- Lets a motor screw be tightened fully although the motor stands on a nylon seat that creeps.
- The seat's floor is 5 mm thick with a 5.3 mm hole. Below it is a pocket 8 mm across.
- The motor's metal base lies on the floor's upper face and has M3 threads 4 mm deep.
- An M3 x 10 socket screw comes from below; its head is 5.5 mm across.
- Screw preload is about 1.6 kN. The motor's thrust adds 6 N a screw, pulling the motor off the seat.
- Vibration up to 87 Hz, outdoors.
- 1,600 a year.

The clamping has to run from screw head to motor base through metal alone. The sleeve's body is therefore 5 mm long, exactly the floor's thickness, and its end meets the motor base.

With 5 mm outside and a 3.2 mm bore, its section is 11.6 mm². The preload gives 1,600/11.6 = 138 MPa there, and 1,600/7.16 = 223 MPa at the end that meets the motor base, where the chamfer leaves a ring only 4.4 mm outside. 7075-T6 yields near 500 MPa and carries both easily. The body has 0.15 mm of room all round in its hole for adhesive.

A flange 7.5 mm across and 1 mm thick bears against the floor from below and passes the thrust into the nylon, at only 6/22 = 0.3 MPa. It also supports the whole screw head and fits the pocket. Floor, flange and thread add up to the screw's 10 mm.

It is turned and drilled from bar in one clamping and parted off behind the flange. A 0.3 mm chamfer leads it into the hole.

The model, in FreeCAD:

```python
"""Motor sleeve."""

import FreeCAD as App
import Part
from FreeCAD import Vector

SEAT_FLOOR = 5
SLEEVE_D = 5
SLEEVE_BORE = 3.2
SLEEVE_FLANGE = 7.5
SLEEVE_LIP = 1
EDGE_BREAK = 0.3

flange = Part.makeCylinder(SLEEVE_FLANGE / 2, SLEEVE_LIP, Vector(0, 0, -SLEEVE_LIP))
body = Part.makeCylinder(SLEEVE_D / 2, SEAT_FLOOR)
sleeve = flange.fuse(body).removeSplitter()

top_edges = [e for e in sleeve.Edges if abs(e.CenterOfMass.z - SEAT_FLOOR) < 0.001]
sleeve = sleeve.makeChamfer(EDGE_BREAK, top_edges)

bore = Part.makeCylinder(SLEEVE_BORE / 2, SEAT_FLOOR + SLEEVE_LIP + 2, Vector(0, 0, -SLEEVE_LIP - 1))
sleeve = sleeve.cut(bore)

result = sleeve
Part.show(result)
```
